- Leads low-pressure helium from a port in a motor cover to a return pipe that stands beside that port.
- Datum: the port's centre on the cover's flat outer face; x toward the cover's rim, z outward.
- Port: 7 mm.
- Pipe: 304L, 12.7 mm outside, 2.1 mm wall, parallel to z at x = 12; it begins at z = 8.
- M4 threads in the aluminium cover at x = 6, y = ±20, 8 mm deep.
- Obstacles: a screw head of 8.5 mm at x = 17.2, y = −27.2, and a stay's 12 mm eye at x = 17.2, y = 27.2.
- Loads: 7 bar in service, 25 bar at relief; a hose pulls the pipe sideways with 200 N, 83 mm from the cover.
- The cover joint can be opened; the pipe joint is permanent. 300 a year.

Port and pipe are 12 mm apart, so the gas has to step sideways inside the block. A cross drilling would need a plug, which is one more place to leak. Instead two bores from opposite faces break into each other. A 15 mm pocket, 6.5 mm deep, covers the port from the cover side. A 10 mm bore comes down from the pipe to 3 mm above the face.

Round the pocket a 21 mm counterbore holds a 17 × 2 O-ring. At 25 bar the gas lifts the block with 866 N, or 433 N for each M4 screw. The hose can tip it over its 14 mm half-width: 200 × 83 / 14 / 2 adds about 590 N to each. An M4 screw of class 70 yields at 3.9 kN.

The pipe is brazed into a socket 5 mm deep, hence 304L. The block is milled from flat bar, 13 mm thick. Its outline is a slot shape of 48 × 28 mm, whose round ends pass the screw head by about 2 mm and the stay's eye by 0.5 mm.

CAD program (build123d, mm):

```python
"""Return block. Origin: its middle, on the cover's face; the port's centre is at x = -6, so x here is 6 less than in the brief."""

from build123d import *

CLEAR = {3: 3.4, 4: 4.5, 5: 5.5, 6: 6.6}
BRAZE = 0.1
UP = (0, 0, 1)
PIPE_D = 12.7
PIPE_SOCKET = 5
PIPE_PORT = 7
BLOCK_L, BLOCK_W, BLOCK_T, BLOCK_SCREWS, BLOCK_POCKET = 48, 28, 13, [(0, 20), (0, -20)], (15, 6.5)
POCKET_AT = -2
RETURN_RISE = 6
O_RINGS = {"Inlet": (200, 3), "Base": (64, 2.5), "Case": (73, 2.5), "Glass": (36, 3), "Housing": (56, 2.5), "Cover": (71, 2.5),
           "Spigot": (41, 2.5), "Displacer": (38, 3), "Rod": (10.5, 2), "Plug": (17, 2), "Valve": (11.5, 1.5), "Stem": (3, 1.5),
           "Pipe": (9, 1.5), "Mount": (22.5, 1.5), "Poppet": (19, 2), "Mouth": (13, 1.5)}


def rod(d, start, end, at=((0, 0),), mode=Mode.ADD):
    with Locations(*[(x, y, (start + end) / 2) for x, y in at]):
        Cylinder(d / 2, abs(end - start), mode=mode)


def bore(d, start, end, at=((0, 0),)):
    rod(d, start, end, at, Mode.SUBTRACT)


def drilled(d, depth, mouths, way):
    with Locations(*[Plane(mouth, z_dir=way) for mouth in mouths]):
        Cylinder(d / 2, depth, align=(Align.CENTER, Align.CENTER, Align.MIN), mode=Mode.SUBTRACT)


def recess(name):
    """Diameter and depth of the counterbore for a small face seal."""
    inside, cord = O_RINGS[name]
    return inside + 2 * cord, 0.76 * cord


with BuildPart() as block:
    with BuildSketch():
        SlotOverall(BLOCK_L, BLOCK_W, rotation=90)
    extrude(amount=BLOCK_T)
    for size in recess("Plug"), BLOCK_POCKET:
        drilled(*size, [(POCKET_AT, 0, 0)], UP)
    bore(PIPE_PORT + 3, 3, BLOCK_T, [(RETURN_RISE, 0)])  # breaks into the pocket
    bore(PIPE_D + BRAZE, BLOCK_T - PIPE_SOCKET, BLOCK_T, [(RETURN_RISE, 0)])
    bore(CLEAR[4], 0, BLOCK_T, BLOCK_SCREWS)

result = block.part
```
